Two front wheels sit on a yoke that rocks a few degrees under the vehicle. We need the pin it rocks on.

From the middle of the pivot, two bronze bushes of 35 mm bore are centred 62 mm to front and rear. The pin stands still in two sleeves of 35.3 mm bore, one on each side, outside the bushes. The front one has a stop at 109 mm. The rear one is open to 170.95 mm, and a bolted plate covers its mouth at 171.45 mm. The pin goes in from there, and must come out the same way after years in mud.

It carries 5.5 kN of weight. When the wheels push hardest, a moment of 3.8 kN m in the pin's lengthwise plane comes on top. Quantity: one.

The moment decides the material. In loose sleeves the pin bears at its two ends, 280 mm apart. The rear end then takes (0.109 × 5.5 + 3.8) / 0.28 = 15.7 kN. At the rear bush, 109 mm away, that makes 1.7 kN m, or about 410 MPa at this diameter. S355 would yield. Heat-treated 42CrMo4, with about 750 MPa, holds, and its hard surface also suits bronze.

The pin is plain: 34.925 mm in diameter, 280 mm long, with 1.5 mm chamfers to lead it through four bores. The diameter leaves 0.075 mm in the bushes. With no shoulder anywhere, it can be turned half by half and then ground centreless over its full length. The length fills the space from the front stop to 0.5 mm short of the cover plate.

An M10 thread, 15 mm deep in one end, takes a puller. The surface is phosphated. Phosphate alone would soon rust in mud, but it holds grease well, so the pin goes in greased over its full length.

CAD program (CadQuery, mm):

```python
"""Rock pin, along z from its front end at z = 0 to the rear; the middle of the pivot is at z = 109.05, and the puller's thread is in the rear end."""

import math
import cadquery as cq

PITCH = {3: 0.5, 4: 0.7, 5: 0.8, 6: 1, 8: 1.25, 10: 1.5, 12: 1.75}

PIN_D = 34.925
PIN_L = 280

size = 10
depth = 15
pitch = PITCH[size]
drilled = depth + math.ceil(2.5 * pitch)  # depth of the core hole

result = (
    cq.Workplane("XY")
    .circle(PIN_D / 2)
    .extrude(PIN_L)
    .edges("%CIRCLE")
    .chamfer(1.5)
    .faces(">Z")
    .workplane()
    .hole(size, depth)
    .faces(">Z")
    .workplane()
    .hole(size - pitch, drilled)
)
```
